- Lifts one corner of a racing quadcopter, turning anticlockwise seen from above.
- Duty: about 8.6 N from a standstill at 22,300 rpm and 0.10 N m; 33 m/s forward flight at 25,000 rpm.
- Tip circle up to 130 mm. The next rotor's axis is 156 mm away.
- Datum: the motor's top face, 12.6 across, with sharp radial crests that drive the hub.
- A 4.96 mm pilot stands 6 mm above that face.
- Clamping: an M3 x 8 screw through a 1.5 mm washer, 500 N. The washer is 12 mm across but bears only inside 8.6 mm; its rim stands 0.5 mm clear of the hub. It needs at least 4 mm of thread in the pilot.
- It strikes grass and gates, so it should bend before it shatters.
- Our moulding press fills edges down to 0.65 mm.
- 3,000 a year.

Twisted blades at 3,000 a year justify a mould, and polycarbonate bends in a strike where a brittle plastic would shatter.

Three blades sweep 127 mm. The pitch of 117 mm advances 49 m/s at 25,000 rpm, so 33 m/s leaves room for slip. Near the root the true pitch angle would make the blade taller than the hub, so it is capped at 41°. The blade's back still stands up to 0.4 mm above the hub's top, under the washer's rim at 0.5 mm.

The blade thins from 3.2 mm at 8 mm radius to 0.9 mm at the tip. I estimate 20 MPa at 25,000 rpm, to be tested. Trailing edges are at least 0.65 mm thick so that they fill. The leading edges are 0.65 mm thick for the same reason: at 0.15 mm they would reach that thickness only 0.4 mm further in, and might come out short.

The hub is 8 mm high: above the pilot's end, so it is clamped, and low enough for 4.5 mm of thread. Six blind cores from below thin its 4 mm wall. The bore is drafted from 5.20 to 5.05 mm, which costs about 0.13 mm of play at the pilot's end.

The hub's side is a plain 13 mm cylinder. The upper half of the mould forms it above and between the blades, the lower half under them. Widened toward its foot by 1°, it would lock in the lower half by up to 0.12 mm; widened toward its top, by as much in the upper half. A taper that changed over at each blade would leave a step of some 0.2 mm at the blade's edge, a notch where a strike bends the root. Having no draft, the side needs both halves polished along the draw; the 4 mm wall shrinks away from them by about 0.6%, or 0.02 mm.

CAD program (CadQuery, mm):

```python
"""Propeller CCW."""

import math
import cadquery as cq

PROP_PITCH, BLADES = 117, 3
HUB_D, HUB_H, HUB_BORE, HUB_DRAFT = 13, 8, 5.05, 0.15
HUB_CORE_D, HUB_CORE_DEPTH, HUB_CORE_R = 1.6, 4.5, 4.5
STEEPEST = 41  # degrees, at the blade's root
CAMBER, ROOT_BLEND = 0.02, 0.3
NOSE_LAND, BLADE_POINTS = 0.65, 9  # the leading edge, too, is as thin as the mould fills
TAIL_LAND = 0.65  # the thinnest trailing edge that the mould fills
BLADE = [(4, 3.3, -3.5, 1, 3.6), (8, 3.6, -3.6, 0.8, 3.2), (14, 4.2, -4.7, -0.7, 2.3), (20, 4.8, -6, -2, 1.8),
         (26, 5.6, -6.4, -1.1, 1.55), (33, 6.2, -6.6, 0.4, 1.4), (42, 5.9, -6.5, 2.4, 1.3), (50, 4.6, -6.2, 3.9, 1.25),
         (56, 2.6, -5.7, 5, 1.25), (60.5, -0.4, -5.3, 5.8, 1.15), (63.3, -3.8, -5, 6.2, 0.9)]


def blade_line(row, hand, side):
    """From the trailing to the leading edge of a blade's back (side 1), face (-1) or middle (0): an aerofoil, thickest at a third of its chord."""
    radius, lead, trail, low, thick = row
    angle = min(math.atan(PROP_PITCH / (2 * math.pi * radius)), math.radians(STEEPEST))
    width, points = lead - trail, []
    for k in reversed(range(BLADE_POINTS)):
        aft = (k / (BLADE_POINTS - 1)) ** 2
        middle = low + (1 - aft) * width * math.tan(angle) + 4 * CAMBER * width * aft * (1 - aft)
        land = NOSE_LAND + (max(TAIL_LAND, thick / 4) - NOSE_LAND) * aft
        depth = (land + (thick - land) * 2.6 * math.sqrt(aft) * (1 - aft)) / math.cos(angle)
        points.append((hand * (lead - aft * width), middle + side * depth / 2))
    return points


def blade_section(row, hand):
    back, face = blade_line(row, hand, 1), blade_line(row, hand, -1)
    parameters = list(range(BLADE_POINTS))
    return (
        cq.Workplane("YZ", origin=(row[0], 0, 0))
        .spline(back, parameters=parameters)
        .lineTo(*face[-1])
        .spline(face[::-1], parameters=parameters)
        .close()
        .val()
    )


def on_hub(edge):
    points = [edge.positionAt(t) for t in (0, 0.5, 1)]
    return all(abs(math.hypot(p.x, p.y) - HUB_D / 2) < HUB_DRAFT for p in points)


hand = 1

sections = [blade_section(row, hand) for row in BLADE]
blade = cq.Workplane(obj=cq.Solid.makeLoft(sections))

# both halves of the mould form its side, and a taper would lock in one
prop = cq.Workplane("XY").circle(HUB_D / 2).extrude(HUB_H).rotate((0, 0, 0), (0, 0, 1), 180)
for i in range(BLADES):
    prop = prop.union(blade.rotate((0, 0, 0), (0, 0, 1), i * 360 / BLADES))
prop = prop.edges().filter(lambda e: e.geomType() == "BSPLINE" and on_hub(e)).fillet(ROOT_BLEND)

bore = cq.Solid.makeCone((HUB_BORE + HUB_DRAFT) / 2, HUB_BORE / 2, HUB_H)
core = cq.Solid.makeCone(HUB_CORE_D / 2, HUB_CORE_D / 2 - 0.1, HUB_CORE_DEPTH)
cores = (
    cq.Workplane("XY")
    .polarArray(HUB_CORE_R, 30, 360, 2 * BLADES)
    .eachpoint(lambda loc: core.moved(loc))
)

result = prop.cut(cq.Workplane(obj=bore)).cut(cores)
```
